Six times in each robot, a small motor shaft is held lengthwise by its rear ball bearing. I need the piece that clamps that bearing's outer ring.

The ring is 21 mm outside and 17.6 mm inside, and stands 0.03 mm proud of a round boss 33.4 mm across. The boss has M2 threads on a 28.8 mm circle at 30°, 150° and 270°. Thrust is up to 64 N.

A hub of 16.4 mm turns in the middle. It carries a magnetic encoder ring, 24 mm across, whose face runs only 1.2 mm above the bearing. Two 4 mm spacers stand at (±6, 15.5) from the shaft's axis. Nothing here may disturb the magnet's field.

900 a year.

There is 1.2 mm between bearing and magnet ring, so the cap has to be a thin flat piece. I make it 0.8 mm, which leaves 0.4 mm of air. Stainless 304 is practically non-magnetic and stiff at that thickness. The outline is laser-cut from sheet, with no bending.

The 19 mm bore covers 1 mm of the outer ring all round. It stays clear of the inner ring and leaves 1.3 mm to the turning hub.

Three 2.2 mm holes match the threads. At 64 N each screw carries about 21 N. Their 3.8 mm heads begin 12.5 mm from the axis, just outside the 12 mm radius of the magnet ring. Blackened steel screws are magnetic, and at 0.5 mm from the ring they can disturb its field. So I fix the cap with M2 x 5 socket head screws of A4 stainless, which is practically non-magnetic too.

One side is cut straight at 13.2 mm from the axis, because the spacers begin at 13.5 mm. Its two corners are rounded to 2 mm.

The part in FreeCAD (millimetres):

```python
"""Bearing cap."""

import math
import FreeCAD as App
import Part
from FreeCAD import Vector

BALL_SHOULDER = 19
RETAINER_D = 33.4
RETAINER_T = 0.8
RETAINER_FLAT = 13.2
RETAINER_PCD = 28.8


def circle_of(pcd, count, start=0):
    return [(pcd / 2 * math.cos(a), pcd / 2 * math.sin(a)) for a in (math.radians(start + 360 * k / count) for k in range(count))]


RETAINER_SPOTS = circle_of(RETAINER_PCD, 3, 30)  # for M2 x 5 screws of A4 stainless: their heads stand 0.5 mm from the magnet ring


def make_bearing_cap():
    """With the encoder's hub on its inner ring, the rear bearing locates the shaft both ways against the wave generator's thrust."""
    r = RETAINER_D / 2
    fillet = 2
    # centre of the right-hand corner fillet, and its angle seen from the axis
    cy = RETAINER_FLAT - fillet
    cx = math.sqrt((r - fillet) ** 2 - cy ** 2)
    a = math.atan2(cy, cx)
    mid = (a + math.pi / 2) / 2

    rim = Vector(r * math.cos(a), r * math.sin(a), 0)
    bend = Vector(cx + fillet * math.cos(mid), cy + fillet * math.sin(mid), 0)
    flat = Vector(cx, RETAINER_FLAT, 0)
    rim_left, bend_left, flat_left = [Vector(-p.x, p.y, 0) for p in (rim, bend, flat)]

    outline = Part.Wire([
        Part.Arc(rim, bend, flat).toShape(),
        Part.LineSegment(flat, flat_left).toShape(),
        Part.Arc(flat_left, bend_left, rim_left).toShape(),
        Part.Arc(rim_left, Vector(0, -r, 0), rim).toShape(),
    ])
    cap = Part.Face(outline).extrude(Vector(0, 0, RETAINER_T))
    cap = punch(cap, BALL_SHOULDER, [(0, 0)])
    return punch(cap, 2.2, RETAINER_SPOTS)


def punch(plate, d, spots):
    """Round holes through the plate."""
    return plate.cut([Part.makeCylinder(d / 2, RETAINER_T + 2, Vector(x, y, -1)) for x, y in spots])


result = make_bearing_cap()
Part.show(result)
```
